- Under a concrete robot's boom, a poker's cable runs through a square of two rollers and two fixed bars. Two of these pieces, front and rear, hold them on a steel base plate.
- Datum: the base plate's top, on the cable's axis.
- Rollers: 22 mm in diameter and 66 mm long, on M6 bolts that run front to rear, 38.5 mm to each side and 14 mm up. The pieces stand 68 mm apart inside.
- Fixed bars: stainless steel 304, 18 mm in diameter and 50 mm long, across the front and rear, 36 mm from the axis and 15 mm up.
- Side bars of the frame: inner faces 54 mm to each side.
- Load: a snagged cable at 850 N, leaving at 30°, presses 440 N on a roller or bar.
- Wet concrete.
- 360 a year.

Roller bolts and fixed bar meet in the same plane, so one plate can hold them all. I cut a U from 4 mm S235: two ears on a web 5 mm high, 102 mm wide overall. That leaves 3 mm to each side bar for welding.

The gap between the ears is 50.5 mm wide. At 50 mm, exactly the fixed bar's length, the bar would have no play and might not drop in. The bar is then welded at its ends with 309L wire, as this joins stainless steel to S235. The ears are 27 mm high and stand 2 mm above the rollers. Each has a 6.6 mm hole with at least 9 mm of steel at its sides and top.

A push on the fixed bar is the worst case, as it bends the plate across its thickness. The weakest place is just above the web, where only the two 25.75 mm ears remain. There it gives 440 N × 10 mm over 51.5 × 4²/6, or 32 MPa, with the cable in the middle of the bar. With the cable near one end, a single ear takes nearly all of it: 440 N × 10 mm over 25.75 × 4²/6, or up to 64 MPa, against a yield strength of 235 MPa. The laser cuts the piece flat. It is tumbled, welded to the base plate and coated with the frame.

The model, in CadQuery:

```python
"""Shoe lug. The origin is on the base plate's top, in the middle of the lug's width and thickness, 36 mm in front of or behind the cable's axis."""

import cadquery as cq

CLEAR = {3: 3.4, 4: 4.5, 5: 5.5, 6: 6.6, 8: 9, 10: 11, 12: 13.5}  # clearance holes by thread
SIDES = (-1, 1)
GUIDE_X = 58
GUIDE_T = 4
RUNG_L = 2 * (GUIDE_X - GUIDE_T)
ROLLER_X = 38.5
ROLLER_UP = 14
RUB_L = 50
RUB_PLAY = 0.5  # lets the fixed bar drop in between the ears


def both_sides(points):
    """Points right of the middle, followed by their mirror images in reverse."""
    return [*points, *((-x, z) for x, z in points[::-1])]


def make_shoe_lug():
    ear_out, ear_in = RUNG_L / 2 - 3, (RUB_L + RUB_PLAY) / 2
    return (
        cq.Workplane("XZ")
        .polyline(both_sides([(ear_out, 0), (ear_out, 27), (ear_in, 27), (ear_in, 5)]))
        .close()
        .pushPoints([(s * ROLLER_X, ROLLER_UP) for s in SIDES])
        .circle(CLEAR[6] / 2)
        .extrude(GUIDE_T / 2, both=True)
        .faces("<X or >X")
        .edges(">Z")
        .fillet(5)
    )


result = make_shoe_lug()
```
